The palm strikes this part, the top of a hand chopper's knob. Heights are from the upper face of the stem below it.

- Stem: 32.5 mm across. Under its face are two tubes, at radius 5.5 to 8.7 mm and 13.9 to 16.25 mm, which should take the load.
- Groove round the stem: 31.5 mm across its floor, which lies 2.0 to 2.8 mm below the face; sloped sides.
- Rod and clip stand up to 3.8 mm above the face at rest, and 4.3 mm under a blow, when the stem sinks by its 0.5 mm of play on the rod; all within 14 mm across. Cover them without touching.
- Blows of 300 N, not always central. It must also stay on when the knob is pulled up, yet come off for service.
- At full stroke the neck, 39 mm across, is 14.5 mm below the face; leave room for fingers.
- Wet hands, washing-up water.
- 200,000 a year.

A palm wants a broad, smooth face, so the cap is a shallow dome 48 mm across with rounded edges and an even 2 mm wall. It is moulded in polypropylene, tough under blows and flexible enough for snap hooks.

The hooks don't carry the blow. Two rings under the dome, at radius 8.5 and 14 mm and 1 mm wide at the foot, stand on the stem over its tubes: 300 N / 141 mm² = 2.1 MPa, far below what would crush or buckle them. The dome clears the rod's end by 16.6 mm at rest and by 16.1 mm under a blow.

Four hooks, each 45 degrees long and 1.2 mm thick, reach down round the stem and catch about 0.45 mm in its groove. They hang from a tube under the dome, which leaves them 7 mm to bend. Hooks all the way from the dome, 22 mm long, would be (22 / 7)³ = 31 times softer and let go when the knob is pulled up. Split up like this they can spring outward, both on the stem and off the mould. The ring of steel behind them draws first to give them room. Springing out stretches their roots by 3 × 1.4 × 0.45 / 7² = 4%, which polypropylene bears; 1.4 mm is the distance from the middle of the curved section to its corners.

Springing one hook out takes 3 × 1300 MPa × 4 mm⁴ × 0.45 mm / (7 mm)³ = 20 N. On the groove's slope, 0.5 mm deep and 0.3 mm high, the four then hold 4 × 20 × 0.5 / 0.3 = 130 N without friction, far more than lifting the chopper takes. The tube's edge gives a little too, so a pull test must confirm the hold.

Rings and tube have about half a degree of draft. The steel between the outer ring and the tube is only 1.5 to 1.9 mm thick and 20 mm tall; it runs hot and slows the moulding.

The rim overhangs the outer ring by about 9.5 mm. A whole blow on one spot there is the worst case, and needs testing. It also pulls at the hooks on the far side, the more so if it slants, as the dome stands high; the test must show that they don't let go.

The dome stands high to leave room for fingers. A rim 4 mm below the stem's face would, at full stroke and with the stem's play taken up, come within 14.5 - 4 - 0.5 = 10 mm of the neck and could crush a finger curled under it. The usual least gap for a finger is 25 mm, so the rim lies 11 mm above the face: 14.5 + 11 - 0.5 = 25 mm. The hooks do end 10 mm above the neck, but they stand only 1.2 mm out from the stem, and their bevelled ends push a finger aside. The chopper grows from 220 to 235 mm, and its box must allow for that.

The model, in CadQuery:

```python
"""Cap. Its zero is the rim, 11 mm above the upper face of the stem, which is called plunger here.

HEIGHT and sizes that end in _Z are heights above the worktop.
"""

from math import radians, sqrt, tan
import cadquery as cq

HEIGHT = 235  # leaves a finger 25 mm between rim and neck at full stroke
PLUNGER_D, CAP_D, CAP_H, DOME_R, CAP_EDGE_R, CAP_TAPER = 32.5, 48, 11.5, 90, 4, 4
PLUNGER_TOP_Z = 212.5
CAP_WALL, SEAT_RINGS, HOOKS, HOOK_ARC, SNAP_Z, SNAP_H, SNAP_WALL = 2, (8.5, 14), 4, 45, 210.2, 0.5, 1.2
TUBE_Z = 217.2  # the hooks hang from a tube that ends here
CAP_Z = HEIGHT - CAP_H


def lean(height, angle):
    return height * tan(radians(angle))


def profile(*corners, z0=0):
    """A half section to revolve, from corners (r, z); z0 becomes the piece's zero."""
    return cq.Workplane("XZ").polyline([(r, z - z0) for r, z in corners]).close()


def dome(inset):
    """The cap's outside, or its inside at one wall's distance."""
    r, radius = CAP_D / 2 - inset, DOME_R - inset
    ball = cq.Workplane("XY", origin=(0, 0, CAP_H - DOME_R)).sphere(radius)
    return (
        profile((0, 0), (r, 0), (r - lean(CAP_H, CAP_TAPER), CAP_H), (0, CAP_H))
        .revolve(360, (0, 0, 0), (0, 1, 0))
        .intersect(ball)
        .faces("%CONE")
        .edges(">Z")
        .fillet(CAP_EDGE_R - inset)
    )


r, under = PLUNGER_D / 2 + 0.05, lambda at: HEIGHT - DOME_R + sqrt((DOME_R - CAP_WALL / 2) ** 2 - at**2)
back, root = r + SNAP_WALL, under(r)
cap = dome(0).cut(dome(CAP_WALL))
for at in SEAT_RINGS:  # they bear on the plunger's two tubes
    ring = profile((at - 0.7, under(at)), (at - 0.5, PLUNGER_TOP_Z), (at + 0.5, PLUNGER_TOP_Z), (at + 0.7, under(at)), z0=CAP_Z)
    cap = cap.union(ring.revolve(360, (0, 0, 0), (0, 1, 0)))
barb = [(r + 0.05, SNAP_Z + 0.6), (r - SNAP_H, SNAP_Z + 0.3), (r - SNAP_H + 0.05, SNAP_Z - 0.4), (r, SNAP_Z - 1.5)]
bevel = [(back - 0.7, SNAP_Z - 1.5), (back - 0.05, SNAP_Z - 0.5)]  # pushes a finger aside
tube = profile(*bevel, (back + 0.15, root), (r - 0.15, root), *barb, z0=CAP_Z).revolve(360, (0, 0, 0), (0, 1, 0))
gap = profile((r - 1, SNAP_Z - 2), (back + 1, SNAP_Z - 2), (back + 1, TUBE_Z), (r - 1, TUBE_Z), z0=CAP_Z)
gap = gap.revolve(360 / HOOKS - HOOK_ARC, (0, 0, 0), (0, 1, 0))
for at in range(0, 360, 360 // HOOKS):  # gaps split the tube's end into hooks
    tube = tube.cut(gap.rotate((0, 0, 0), (0, 0, 1), at + HOOK_ARC / 2))

result = cap.union(tube)
```
